- Job: the frame of a miniature screw slide. It carries the guide rail, joins the plates at both ends and bolts to a metal bench. Heights are below the screw's axis, lengths from mid-span.
- Rail: 9 mm wide, 131.5 mm long, seat at 16.0 mm, seven M3 screws at 20 mm pitch, centred, reaching 5 mm past the seat.
- Plates: inner faces at ±67.5 mm, each with a rebate 1 mm deep for the base. Two M2.5 screws each, at ±9.5 mm across and 18.2 mm down, reaching up to 5.7 mm in. The end plate takes its height from a face at 15.7 mm.
- The plates' lower edges lie at 21.5 mm; the motor plate may be set 0.25 mm lower and must not touch the bench.
- Bench: four M3 cap screws on 18 x 96 mm, driven from above.
- A carriage 29.5 mm wide passes over it, underside at 6 mm.
- Load: up to 174 N in each plate screw.
- 5,000 a year, indoors.

The section is the same from end to end, so I extrude a channel in 6063, saw it a little over length and mill only the ends, seats and holes. It is 29.5 mm wide and 137 mm long. The 1.5 mm walls end 7.5 mm below the axis, 1.5 mm clear of the carriage.

The underside lies at 21.8 mm. That is 0.3 mm below the plates, so the motor plate stays off the bench even at its lowest setting. The floor is 6.3 mm thick. A groove 9.1 mm wide and 0.5 mm deep seats the rail and leaves 5.8 mm for its threads, tapped through.

At each end the floor runs 1 mm into the plate's rebate, while the walls stop 0.1 mm short, so only the floor seats. Its top there is cut to 15.7 mm in one set-up with the rail's seat, which ties the end plate's height to the rail. The holes for the plate screws have 6.5 mm of thread. Counterbores 3.3 mm deep sink the bench screws' heads and leave 3 mm under them. The piece is anodised black.

The part in FreeCAD (millimetres):

```python
"""Base. Extruded channel. Its floor runs past the walls, as a ledge, into the rebate of each plate.

The screw's axis is z, with mid-span at z = 0 and the motor toward -z; y points down, to the bench.
"""

from math import radians, tan

import FreeCAD as App
import Part
from FreeCAD import Vector

M3 = 3
M3_CLEAR = 3.4
M25 = 2.5
M25_DRILL = 2.05
DRILL_POINT, TAP_CHAMFER = 140, 0.15
WIDTH = 29.5
PLATE_EDGE_Y = 21.5  # screw axis to the lower edge of both plates
SOLE = 0.3  # the base's underside stands proud of the plates, so that it alone seats wherever the motor plate is set
AXIS_HEIGHT = PLATE_EDGE_Y + SOLE  # screw axis to the base's underside
BASE_HEIGHT, FLOOR, WALL = 14 + SOLE, 6 + SOLE, 1.5
PROFILE_R = 0.4
SPAN = 135  # between the plates
STEP, WALL_GAP = 1, 0.1  # the floor runs into each plate and seats there; the walls stop just short
FLOOR_Y = AXIS_HEIGHT - FLOOR
RAIL_GROOVE_DEPTH, RAIL_GROOVE_PLAY = 0.5, 0.1
LEDGE_Y = FLOOR_Y + 0.2  # at each end of the floor, cut in one set-up with the rail's seat
MOUNT_ACROSS, MOUNT_ALONG, MOUNT_BORE_D, MOUNT_BORE_DEPTH = 18, 96, 6, 3.3
PLATE_SCREW_SPACING = 19
PLATE_SCREW_Y = PLATE_EDGE_Y - 3.3
PLATE_THREAD_DEPTH, PLATE_DRILL_DEPTH = 6.5, 8
RAIL_W = 9
RAIL_PITCH = 20
RAIL_HOLES = 7
PLATE_HOLES = [(x * PLATE_SCREW_SPACING / 2, PLATE_SCREW_Y) for x in (-1, 1)]
RAIL_HOLES_Z = [(k - (RAIL_HOLES - 1) / 2) * RAIL_PITCH for k in range(RAIL_HOLES)]
CORNERS = ((-1, -1), (1, -1), (1, 1), (-1, 1))
MOUNT_HOLES = [(x * MOUNT_ACROSS / 2, z * MOUNT_ALONG / 2) for x, z in CORNERS]
DOWN = Vector(0, 1, 0)


def box(width, height, length, bottom_y, z):
    """A box centred on x = 0 and on z, with its lower side, toward the bench, at bottom_y."""
    return Part.makeBox(width, height, length, Vector(-width / 2, bottom_y - height, z - length / 2))


def tapped_hole(mouth, inward, thread, drill, thread_depth, drill_depth):
    """A blind tapped hole from mouth along inward, with its chamfer and the drill's point."""
    point = drill / 2 / tan(radians(DRILL_POINT / 2))
    chamfer = Part.makeCone(thread / 2 + TAP_CHAMFER, thread / 2, TAP_CHAMFER, mouth, inward)
    return chamfer.multiFuse([
        Part.makeCylinder(thread / 2, thread_depth - TAP_CHAMFER, mouth + inward * TAP_CHAMFER, inward),
        Part.makeCylinder(drill / 2, drill_depth - thread_depth, mouth + inward * thread_depth, inward),
        Part.makeCone(drill / 2, 0, point, mouth + inward * drill_depth, inward),
    ])


length = SPAN + 2 * STEP
base = box(WIDTH, BASE_HEIGHT, length, AXIS_HEIGHT, 0)
base = base.cut(box(WIDTH - 2 * WALL, BASE_HEIGHT, length, FLOOR_Y, 0))
base = base.makeFillet(PROFILE_R, [e for e in base.Edges if e.BoundBox.ZLength > SPAN])

for end in (-1, 1):
    base = base.cut(box(WIDTH, BASE_HEIGHT, 2 * (STEP + WALL_GAP), LEDGE_Y, end * length / 2))

# seat and holes for an MGN9 rail
base = base.cut(box(RAIL_W + RAIL_GROOVE_PLAY, RAIL_GROOVE_DEPTH, length, FLOOR_Y + RAIL_GROOVE_DEPTH, 0))
sink_r = M3 / 2 + TAP_CHAMFER + RAIL_GROOVE_DEPTH
for z in RAIL_HOLES_Z:
    top = Vector(0, FLOOR_Y, z)
    base = base.cut(Part.makeCylinder(M3 / 2, FLOOR, top, DOWN))
    base = base.cut(Part.makeCone(sink_r, 0, sink_r, top, DOWN))

for x, z in MOUNT_HOLES:
    top = Vector(x, FLOOR_Y, z)
    base = base.cut(Part.makeCylinder(M3_CLEAR / 2, FLOOR, top, DOWN))
    base = base.cut(Part.makeCylinder(MOUNT_BORE_D / 2, MOUNT_BORE_DEPTH, top, DOWN))

for end in (-1, 1):
    for x, y in PLATE_HOLES:
        base = base.cut(tapped_hole(Vector(x, y, end * length / 2), Vector(0, 0, -end),
                                    M25, M25_DRILL, PLATE_THREAD_DEPTH, PLATE_DRILL_DEPTH))

result = base.removeSplitter()
Part.show(result)
```
